- One of two identical leaves that face each other and grip a flat relay pin between them.
- Datum: the pin's mid-plane, and the lower end of the leaf.
- Pin: 0.5 thick, comes from above through a slot that narrows to about 0.7, and ends 7.9 above the datum.
- Carrier: a copper bar end 2.2 wide, with its top at 2.4 and its face 0.4 from the mid-plane. Both leaves are joined to it there, one on the other.
- Room: a cell 1.9 wide, 10.4 high and 1.2 deep on the bar's side of the mid-plane, with 1.4 on the other side.
- Grip: about 3 N a side, kept up through relay changes.
- Current: 6 A through the pair, in a dry cabinet.
- Quantity: 5 million a year.

Gripping with 3 N in so short a cell takes a spring metal that also conducts, so I use phosphor bronze, 0.4 x 1.6, tinned. Two leaves give 1.28 mm² for 6 A.

The lower 2.4 is flat and lies back to back with its twin, so one weld spot can join both to the bar. Above it the leaf bows away from the pin and returns to a rounded contact line about 9.2 up, 1.25 above the pin's end. The free length is 6.8, which makes 9 N/mm. Half the pin's thickness bends each leaf by 0.25, or 2.3 N. Twins that only just meet at the mid-plane have no preload, and their grip is 0.7 N short of the 3 N. So the leaf's free form is bent until its contact line lies 0.08 past the mid-plane; the twins then press on each other, and the pin bends each leaf by 0.33 in all, or 3 N. The mouth is set inward with the contact line, and with the pin in place it clears the cell's wall by about 0.1. The root then sees about 480 MPa, which hard strip can stand.

The top flares outward to catch a pin that comes in off centre, and stays under the cell's roof. Both leaves are one part, turned round, so a single die and multi-slide tool makes all of them.

The model, in build123d:

```python
"""Pin contact."""

from functools import cache
from build123d import *

CONTACT_T = 0.4
CONTACT_W = 1.6
CONTACT_R = 0.8
LAP = 2.4
# Free form: the contact line lies 0.08 past the pin's mid-plane, so that the twins press on each other
CONTACT_LEAF = [(CONTACT_T / 2, 0), (CONTACT_T / 2, LAP), (0.5, 7.65), (0.03, 9.4), (0.55, 10.1)]


def outline(points):
    """A polygon whose corners may carry a radius."""
    area = sum(a[0] * b[1] - a[1] * b[0] for a, b in zip(points, points[1:] + points[:1]))
    with BuildSketch() as s:
        Polygon(*[p[:2] for p in points[::1 if area > 0 else -1]], align=None)
        for x, z, r in (p for p in points if len(p) == 3):
            fillet(s.vertices().sort_by_distance((x, z, 0))[0], r)
    return s.sketch


def band(line, width, radius=0):
    """A strip along a centre line; radius is that inside its bends."""
    ways = [(Vector(b) - Vector(a)).normalized() for a, b in zip(line, line[1:])]
    edges = {1: [], -1: []}
    for p, a, b in zip(line, ways[:1] + ways, ways + ways[-1:]):
        mitre, turn = Vector(-a.Y - b.Y, a.X + b.X) / (1 + a.dot(b)), a.cross(b).Z
        for side, edge in edges.items():
            q = Vector(p) + mitre * side * width / 2
            edge.append((q.X, q.Y, radius + width * (turn * side < 0)) if radius and abs(turn) > 0.01 else (q.X, q.Y))
    return outline(edges[-1] + edges[1][::-1])


def across(sketch, y0, y1, mode=Mode.ADD, draft=0):
    """Extrudes a side view from y0 to y1, narrowing by the draft."""
    return extrude(Plane.XZ.offset(-y0) * sketch, amount=y0 - y1, taper=draft, mode=mode)


@cache
def make_pin_contact():
    """One leaf: lap, belly, contact line and flared mouth."""
    with BuildPart() as p:
        across(band(CONTACT_LEAF, CONTACT_T, CONTACT_R), -CONTACT_W / 2, CONTACT_W / 2)
    return p.part


result = make_pin_contact()
```
